The drone's arm needs its outer member, between the fold joint and the motor mount. Put x = 0 at the seat in the joint's socket, with x outward and z up.

The joint's socket is 35.1 mm in bore and ends at x = 53. The mount's clamp has the same bore, begins at x = 324 and has its seat at x = 374. Two M3 screws enter from the joint's socket at x = 42.75, above and below; one enters from the clamp at x = 330, above. All three end 15.5 mm from the tube's axis. They have to set the motor level. Power leads and a hose lie inside in a loose twist 30 mm across and must slide freely.

At peak the rotor lifts with 150 N at x = 429. Keep it light, and cheap enough to replace after a crash. 1,800 a year, used in spray.

Two round sockets and a cable run down the middle call for a plain tube. Stock 6061-T6, 35 mm outside with a 1 mm wall, needs only sawing, drilling and then anodising against the spray. Carbon would save some of its 108 g, but costs more each time an arm is broken.

The length is 374 mm, seat to seat. The 33 mm bore leaves 1.5 mm all round the twisted leads, but only 0.5 mm at the three screws, whose ends stand 1 mm into it.

The worst section is at the two inner screws, because their holes lie in the top and bottom of the tube, where bending is highest. There 150 N x 386 mm = 57.9 N m acts on a net 777 mm³, or 75 MPa. The rotor rises about 2.5 mm at that load.

All three holes are 3.2 mm and are drilled in one jig, in one plane: that is what sets the motor level with the hinge. The outer hole goes through the upper wall only.

The model, in FreeCAD:

```python
"""Arm tube."""

import FreeCAD as App
import Part
from FreeCAD import Vector

ROTOR_R = 825
TUBE_D, TUBE_WALL = 35, 1
FOLD_R = 383
HEAD_T = 10
LOCK_THREAD_X = (-13, -2.5)
SLEEVE_X = (LOCK_THREAD_X[0], 28)
SLEEVE_TRAVEL = 25
STOP_SCREW_X, TUBE_PEG_D = SLEEVE_X[1] + SLEEVE_TRAVEL + 5.5 / 2, 3.2  # the joint's M3 screws peg the tube; their heads also stop the joint's lock sleeve
GUIDE_T = 3
CLAMP_SEAT_X = -55
LOCATOR_X = -99
TUBE_START_R = FOLD_R + HEAD_T + GUIDE_T
TUBE_L = ROTOR_R + CLAMP_SEAT_X - TUBE_START_R
TUBE_STOP_HOLE, TUBE_LOCATOR_HOLE = FOLD_R + STOP_SCREW_X - TUBE_START_R, TUBE_L + LOCATOR_X - CLAMP_SEAT_X

tube = Part.makeCylinder(TUBE_D / 2, TUBE_L).cut(Part.makeCylinder(TUBE_D / 2 - TUBE_WALL, TUBE_L))
tube.rotate(Vector(0, 0, 0), Vector(1, 1, 1), 120)  # z to x, with the seams at +y, clear of the holes
tube = tube.cut(Part.makeCylinder(TUBE_PEG_D / 2, 2 * TUBE_D, Vector(TUBE_STOP_HOLE, 0, -TUBE_D)))
tube = tube.cut(Part.makeCylinder(TUBE_PEG_D / 2, TUBE_D, Vector(TUBE_LOCATOR_HOLE, 0, 0)))

result = tube
Part.show(result)
```
